- Drives both lifting chains of a robot's elevator from one gearbox, so that the two sides rise together.
- Datum: the robot's middle plane; left is positive.
- Sprockets at +157 and -157 mm, 18.3 mm pitch radius. At peak each chain pulls 630 N.
- Bearings at about +118, -118, +207 and -207 mm. The stack on the shaft ends at +211.15 mm.
- Drive gear, 31.75 mm pitch radius, from -223.95 to -236.65 mm, outside the last bearing. The stack ends there.
- All bores are hexagonal, 12.76 mm across flats.
- The stack must stay on the shaft but keep about 0.1 mm of end play.
- Starts, stops and reverses all through a match. One a year.

The bores call for 12.7 mm hexagonal bar, which drives sprockets and gear without keys. What's left to choose is the alloy and the ends.

Peak torque is 2 x 630 x 0.0183 = 23 N m, about 60 MPa in torsion. The overhung gear adds about 70 MPa of bending beside the last bearing, roughly 125 MPa combined. I take 7075-T6: it has several times that in hand for shock and reversing, at a third of steel's weight.

Twist matters more than strength. The far sprocket's 11.5 N m winds the 314 mm between the sprockets by about 2.6 degrees, so one side lags by 0.8 mm at peak. The guides can live with that.

The length is 447.9 mm, which leaves each end 0.05 mm proud of the stack. A washer on each end then stops on the shaft and leaves the play. Both ends are tapped M5, 14 mm deep, and their corners are chamfered to lead into the bearings.

The model, in build123d:

```python
"""Lift shaft. z = 0 is its left end, 211.2 mm left of the robot's middle plane; z runs to the right."""

import math
from build123d import *

GRID = 12.7  # hole pitch of all tubes
PLATE = 6.35
PITCHES = {3: 0.5, 4: 0.7, 5: 0.8, 6: 1.0}
HEX, HEX_BORE = 12.7, 12.76  # 1/2 inch hex shaft, across flats; the bar is drawn to h9, and is never over size
FACE = 9.5
GEAR_HUB = 1.6  # on each side
GEAR_WIDE = FACE + 2 * GEAR_HUB
PLAY = 0.1  # keeps a stack free on its shaft
BEARINGS = {"626": (6, 19, 6, 0), "685": (5, 11, 5, 0), "688": (8, 16, 5, 0), "6800": (10, 19, 5, 0), "6802": (15, 24, 5, 0), "6900": (10, 22, 6, 0),
            "F695": (5, 13, 4, 1), "F696": (6, 15, 5, 1.2), "FR8": (HEX, 28.575, 7.95, 1.6), "hex": (HEX_BORE, 28.575, 7.95, 1.6), "turret": (88.9, 101.6, 6.35, 0)}
FLANGE = BEARINGS["hex"][3]


def polar(r, angle, about=(0, 0)):
    return about[0] + r * math.cos(math.radians(angle)), about[1] + r * math.sin(math.radians(angle))


def section(points):
    """A half section (r, z), to revolve about z."""
    return Face(Wire.make_polygon([(r, 0, z) for r, z in points]))


def hexagon(flats):
    return Face(Wire.make_polygon([polar(flats / math.sqrt(3), 60 * k) for k in range(6)]))


TAP_DEEP, TAP_DRILL_DEEP = 14, 18  # tapped ends of posts and shafts


def tapped_end(d, z, way, deep=TAP_DEEP, drilled=TAP_DRILL_DEEP):
    """The room of a blind tapped hole on the z axis that starts at z and runs toward way."""
    core = (d - PITCHES[d]) / 2
    return [(0, z), (d / 2, z), (d / 2, z + way * deep), (core, z + way * deep), (core, z + way * drilled), (0, z + way * (drilled + 0.6 * core))]


FIXED_Y = 15 * GRID
LIFT_HALF = FIXED_Y + GRID
SHAFT_END = LIFT_HALF + PLATE + FLANGE
length = 2 * (SHAFT_END + GEAR_WIDE + PLAY)

with BuildPart() as shaft:
    extrude(hexagon(HEX), length, dir=(0, 0, 1))
    revolve(section([(0, 0), (6.2, 0), (7.7, 1.5), (7.7, length - 1.5), (6.2, length), (0, length)]), Axis.Z, mode=Mode.INTERSECT)
    for z, way in ((0, 1), (length, -1)):
        revolve(section(tapped_end(5, z, way)), Axis.Z, mode=Mode.SUBTRACT)

result = shaft.part
```
